In a robot's wrist, this housing holds the pitch drive and carries the tool housing at a right angle to it. Datum: the pitch axis is x, the neck's axis y; they cross at the origin.

- Pitch drive: 68 mm body, seated on x = 70, reaching 82 mm back from there. Eight M3 on 74 mm, first 22.5° from y; a 3 mm pin 37 mm towards +z.
- Tool housing: rests on y = 63 with a socket of 76 mm, 11.2 mm deep. Ten radial M3 screws at y = 67.5, first towards +x. A 3 mm pin, pressed into this part, stands 34.5 mm towards +z.
- Service cap: 88 mm rim and 76 mm plug, 6 mm long. It faces away from both mouths on their diagonal, 23 mm from the origin.
- Wires pass from the drive to the neck.
- Drive peaks of 54 N m.
- 200 a year.

Three round mouths that flow into one another, hollow inside, make a cored sand casting. A356 pours well in thin walls and machines cleanly.

The legs are 92 mm across, which leaves 2 mm round the cap's rim. The general wall is 4 mm, and the drive's mouth thickens to 8 mm for its M3 threads. The core is carried by all three mouths, so it sits firmly and the sand comes out easily.

Only the mouths are milled. The drive gets a 68 mm bore with a lead-in. The neck ends in a spigot of 75.9 mm, 11 mm long, so the tool housing rests on the shoulder at y = 63 and not on the spigot's end. A 62 mm bore leaves that spigot a 7 mm wall, over twice the diameter of the radial M3 threads, and lets the wires through with their plugs. The pin hole beside it sets the angle between the two housings. Each mouth has a 0.5 mm chamfer.

CAD program (build123d, mm):

```python
"""Pitch housing."""

from functools import cache
from math import cos, radians, sin, tan
from types import SimpleNamespace as Sizes
from build123d import *

SHOULDER_HEIGHT = 210
UPPER_ARM = 380
ROLL_SEAM = 105
FOREARM = 295
WRIST_OFFSET = 135
POSE = {"J1": -28.5, "J2": 58, "J3": 16.5, "J4": 0, "J5": 41.5, "J6": 0}
EASY = 0.1
LEAD_IN = 0.5
EDGE = 0.3
SEAL_WIDTH = 4
PILOT_LIP = 1.5
HUB_DEPTH = 2
PLATE_RIM = 3
BOARD = 1.6
STUD = 8
PILLAR_THREAD = STUD - PLATE_RIM + 1.2
DOWEL, DOWEL_SEAT, DOWEL_LENGTH, DOWEL_OUT, CASE_DOWEL_OUT = 3, 2.98, 8, 3, 4
HEAD_HEIGHT = 3
HEAD_GAP = 0.5
HEAD_ANGLES = ((0, 180), (135,))  # the mean of two opposed heads on the output's ring is free of its runout and of the bearing's tilt; one head reads the motor's
MOTOR_FLANGE = Sizes(thick=4, angles=(22.5, 90, 157.5, 202.5, 337.5))  # uneven, so that the motor fits one way only


class Drive(Sizes):
    """One size of cartridge. z = 0 is the face that it is bolted on, +z points to its output, +x to its bus plugs.
    Bearings are (bore, outside, width), bolt circles (diameter, count, first angle), screws (thread, length)."""

    def __init__(self, **sizes):
        super().__init__(**{"barrel": sizes["body"], "shares": None, **sizes})
        self.race_top = self.flange + self.roller[2] - 0.5
        self.inner_top = self.flange + self.roller[2]
        self.face = self.inner_top + self.output_thick
        self.cup_top = self.inner_top - HUB_DEPTH
        self.spline_top = self.cup_top - self.cup_length
        self.spline_back = self.spline_top - self.spline_width
        self.cam_top = self.spline_back + self.cam_width
        self.seal_back = self.spline_back - SEAL_WIDTH
        self.wall = self.seal_back - 1 - self.bearing[2]
        self.stack_top = self.wall - 1 - self.end_turns
        self.stack_back = self.stack_top - self.stack
        self.stator_back = self.stack_back - self.end_turns
        self.back = self.stator_back - 1 - PILOT_LIP
        self.plate_back = self.back - PLATE_RIM
        self.rear_top = self.plate_back + 1 + self.bearing[2]
        self.brake_back = self.plate_back - self.brake_width
        self.shaft_back = self.brake_back - 1.5
        self.track = self.brake_back - 3.5
        self.board_under = self.track - HEAD_GAP - HEAD_HEIGHT
        self.board_top = self.board_under - BOARD
        self.gear_back = self.spline_back - self.floor
        self.motor_thread = self.motor_screw[1] - MOTOR_FLANGE.thick + 0.8
        self.waist = (self.stator + 5, self.back + PILLAR_THREAD + 3, self.gear_back - MOTOR_FLANGE.thick)
        self.heads = [(radius, angle) for radius, angles in zip(self.tracks, HEAD_ANGLES) for angle in angles]
        self.pillars = (2 * self.lead_radius, 4, 45)
        self.keepers = (self.mount[0], 2, 0)
        self.keeper_thread = min(self.flange, 3 * self.keeper_screw[0])
        self.case_dowel = (self.mount[0], 1, 90)


SMALL = Drive(
    name="Small", body=68, flange=4, mount=(74, 8, 22.5), mount_screw=(3, 30), keeper_screw=(2.5, 20),
    roller=(47, 80, 17), race=61, roller_size=4, lip=66, output_seal=68,
    output=63, output_thick=6.5, ring=(54, 8, 0), ring_screw=(3, 8), link=(54, 8, 22.5), link_screw=(4, 10), web=4, dowel=19.5,
    cup=44, cup_length=20, boss=33, boss_thick=4, cup_bolts=(25, 8, 22.5), cup_screw=(4, 10),
    spline=60, spline_width=6.5, spline_bolts=(54, 8, 22.5), spline_screw=(3, 12),
    cam_width=7, cam_bolts=(25.5, 4, 45), cam_screw=(2, 10), tube=15, cam_bore=21, seal=(30, 37), bearing=(20, 27, 4),
    floor=7, nose=47, motor_flange=67.5, motor_circle=62, motor_screw=(2.5, 8),
    stator=50, air_gap=32, stack=14, end_turns=3.5, lug=8, lead_radius=29,
    brake=48, brake_width=11, brake_bolts=(42, 3, 0), brake_screw=(2.5, 12), shank=14, tube_bore=11, tube_mouth=11.5, tube_press=0.05,
    tracks=(12, 18), board=66, board_flat=31, post=3, guide_screw=(3, 12),
    plugs={"bore": (19, 8), "link": (19, -6), "motor": (0, -17.5), "brake": (0, 19)})
NECK = Sizes(band=9, band_size=88, skirt=84, spigot=76, spigot_length=11, socket=11.2, screws=10, sink=0.2, dowel=(69, 1, 0))
WRIST = Sizes(size=92, wall=4, legs=(70, (WRIST_OFFSET - NECK.band) / 2, 23), flanges=(8, 7, 4.5), throat=14, flare=3, port=76, cap=88, drive=SMALL, bore=62)
CORE_THROAT = 11
CORE_FLARE = 0.8
CORE_ROUND = 2.5
RIM_EDGE = 0.5  # the chamfer round each milled mouth
UP, DOWN = (Align.CENTER, Align.CENTER, Align.MIN), (Align.CENTER, Align.CENTER, Align.MAX)
MOUTHS = (Plane((0, 0, 0), (0, 1, 0), (1, 0, 0)), Plane((0, 0, 0), (1, 0, 0), (0, 1, 0)), Plane((0, 0, 0), (1, -1, 0), (-1, -1, 0)))


def polar(diameter, count, first=0):
    """The centres of a bolt circle."""
    return [(diameter / 2 * cos(a), diameter / 2 * sin(a)) for a in (radians(first + 360 * k / count) for k in range(count))]


def outline(corners):
    """Points (radius, z) of a turned section whose corners are (diameter, z) or (diameter, z, chamfer)."""
    spots, points = [Vector(c[0] / 2, c[1]) for c in corners], []
    for k, corner in enumerate(corners):
        ways = [(spots[n % len(spots)] - spots[k]).normalized() * corner[2] for n in (k - 1, k + 1)] if len(corner) > 2 else [Vector()]
        points += [((spots[k] + way).X, (spots[k] + way).Y) for way in ways]
    return points


def section(corners):
    with BuildSketch(Plane.XZ) as half:
        Polygon(*outline(corners), align=None)
    return half.sketch


def turn(corners, on=Plane.XY, mode=Mode.ADD):
    revolve(on * section(corners), Axis(on.origin, on.z_dir), mode=mode)


def drill(on, spots, size, depth):
    """Holes from a plane; a negative depth goes along its normal."""
    with Locations(on), Locations(*spots):
        Cylinder(size / 2, abs(depth), align=DOWN if depth > 0 else UP, mode=Mode.SUBTRACT)


def bore(size, mouth, depth, lead=LEAD_IN):
    """The section of a bore with its lead-in; a negative depth goes up."""
    way = 1 if depth > 0 else -1
    return [(0, mouth), (size + 2 * lead, mouth), (size, mouth - way * lead), (size, mouth - depth), (0, mouth - depth)]


@cache
def blended_elbow(radius, lengths, throat, flare):
    """Three round legs of one radius that flow into each other. Each pair shares a skin: half a tube, a blend, half a tube."""
    top = radians(88)
    weight = (1 + 2 * cos(top)) / 3
    bulge, rise = (cos(top) + 2) / (3 * weight), sin(top) / (3 * weight)
    half_tube = [(cos(top), -sin(top), 1), (bulge, -rise, weight), (bulge, rise, weight), (cos(top), sin(top), 1)]
    legs, skin = [(mouth.z_dir, length) for mouth, length in zip(MOUTHS, lengths)], []
    for (a, end_a), (b, end_b), blend, spread in zip(legs, legs[1:] + legs[:1], (throat, flare, flare), (0.2, 0.9, 0.9)):
        half, rows = radians(a.get_angle(b)) / 2, []
        for across, up, _ in half_tube:
            run = radius * across / tan(half)
            mitre = (a + b).normalized() * (radius * across / sin(half)) + Vector(0, 0, radius * up)
            reach = blend + spread * (radius / tan(half) - run)
            rows.append([mitre + a * (end_a - run), mitre + a * reach, mitre, mitre + b * reach, mitre + b * (end_b - run)])
        for first, weights in ((0, (1, 1)), (1, (1, sin(half), 1)), (3, (1, 1))):
            skin.append(Face.make_bezier_surface([row[first:first + len(weights)] for row in rows], [[w * point[2] for w in weights] for point in half_tube]))
    rims = [edge for face in skin for edge in face.edges()]
    for way, far in legs + [(Vector(0, 0, side), radius * sin(top)) for side in (1, -1)]:
        edges = [e for e in rims if all(abs((e @ t).dot(way) - far) < 1e-4 for t in (0, 0.5, 1))]
        if len(edges) == 2:
            lands = [Edge.make_line(p, q) for p, q in zip(*(e.vertices().sort_by(Axis.Z) for e in edges))]
            edges, rims = edges + lands, rims + lands
        skin.append(Face(Wire.combine(edges)[0]))
    return Solid(Shell(skin))


def housing_skin(h):
    with BuildPart() as skin:
        add(blended_elbow(h.size / 2, h.legs, h.throat, h.flare))
        chamfer([edge for mouth in MOUTHS for edge in skin.faces().filter_by(mouth).edges()], RIM_EDGE)
    return skin.part


def housing_room(h):
    with BuildPart() as room:
        add(blended_elbow(h.size / 2 - h.wall, tuple(leg - flange for leg, flange in zip(h.legs, h.flanges)), CORE_THROAT, CORE_FLARE))
        fillet([edge for mouth in MOUTHS for edge in room.faces().filter_by(mouth).edges()], CORE_ROUND)
    return room.part


def dowel_spot(at, circle, seen_from):
    """Where a dowel that stands on a circle in one frame lies in another."""
    spot = (seen_from.inverse() * at * Pos(polar(*circle)[0])).position
    return [(round(spot.X, 6), round(spot.Y, 6))]


def drive_dowel(j, at):
    """The place in a casting's drive seat of the dowel that clocks the cartridge"""
    return dowel_spot(j.case, j.drive.case_dowel, at * MOUTHS[0].location)


def neck_dowel(at):
    """The place of the pin that sets the tool housing at a right angle to the pitch drive"""
    return dowel_spot(PITCH_HUB, NECK.dowel, at * MOUTHS[1].location)


def housing(h, dowel, spigot=0, length=0):
    """The casting with its drive seat, cap port and second mouth, which may stand out as a spigot."""
    drive, second, port = MOUTHS
    with BuildPart() as casting:
        add(housing_skin(h))
        add(housing_room(h), mode=Mode.SUBTRACT)
        if spigot:
            turn([(0, h.legs[1]), (spigot, h.legs[1]), (spigot, h.legs[1] + length, EDGE), (0, h.legs[1] + length)], second)
        turn(bore(h.drive.body, h.legs[0], h.flanges[0] + 1), drive, Mode.SUBTRACT)
        turn(bore(h.bore, h.legs[1] + length, h.flanges[1] + length + 1), second, Mode.SUBTRACT)
        turn(bore(h.port, h.legs[2], h.flanges[2] + 1), port, Mode.SUBTRACT)
        drill(drive.offset(h.legs[0]), polar(*h.drive.mount), h.drive.mount_screw[0], h.flanges[0] + CORE_ROUND)
        drill(drive.offset(h.legs[0]), dowel, DOWEL + 0.1, CASE_DOWEL_OUT + 1)
    return casting.part


def neck_screw_faces(diameter):
    """A plane for each radial screw of the neck, looking outward."""
    middle = MOUTHS[1].offset(WRIST_OFFSET / 2)
    return [Plane(middle.location * Rot(0, 0, 360 * k / NECK.screws) * Pos(diameter / 2, 0, 0) * Rot(0, 90, 0)) for k in range(NECK.screws)]


PITCH_AXIS = Plane((0, 0, FOREARM), (0, 0, 1), (0, 1, 0))


def frame(place, x, z, at=(0, 0, 0)):
    return place * Plane(at, x, z).location


X, Y, Z = Vector(1, 0, 0), Vector(0, 1, 0), Vector(0, 0, 1)
SHOULDER_HUB = Pos(0, 0, SHOULDER_HEIGHT)
ARM_HUB = SHOULDER_HUB * Rot(0, POSE["J2"], 0)
ELBOW_HUB = ARM_HUB * Pos(0, 0, UPPER_ARM) * Rot(0, -90 - POSE["J3"], 0)
AT_FOREARM = ELBOW_HUB * Pos(0, 0, ROLL_SEAM) * Rot(0, 0, POSE["J4"])
PITCH_HUB = AT_FOREARM * Pos(0, 0, FOREARM) * Rot(0, 90 - POSE["J5"], 0)
AT_PITCH = frame(PITCH_HUB, Y, X)
J5 = Sizes(name="J5", drive=SMALL, case=frame(PITCH_HUB, Z, Y, Y * WRIST.legs[0]), out=AT_FOREARM * PITCH_AXIS.offset(WRIST.legs[0]).location,
           carrier="wrist", driven="forearm", sense=-1, gear="17-100", ratio=100, rated=24, peak=54, speed=180, range=(-180, 180))

with BuildPart() as wrist:
    add(housing(WRIST, drive_dowel(J5, AT_PITCH), NECK.spigot - EASY, NECK.spigot_length))
    drill(MOUTHS[1].offset(WRIST.legs[1] + NECK.spigot_length), neck_dowel(AT_PITCH), DOWEL_SEAT, DOWEL_LENGTH - DOWEL_OUT)
    for face in neck_screw_faces(NECK.spigot):
        drill(face, [(0, 0)], 3, (NECK.spigot - WRIST.bore) / 2 + 1)

result = wrist.part
```
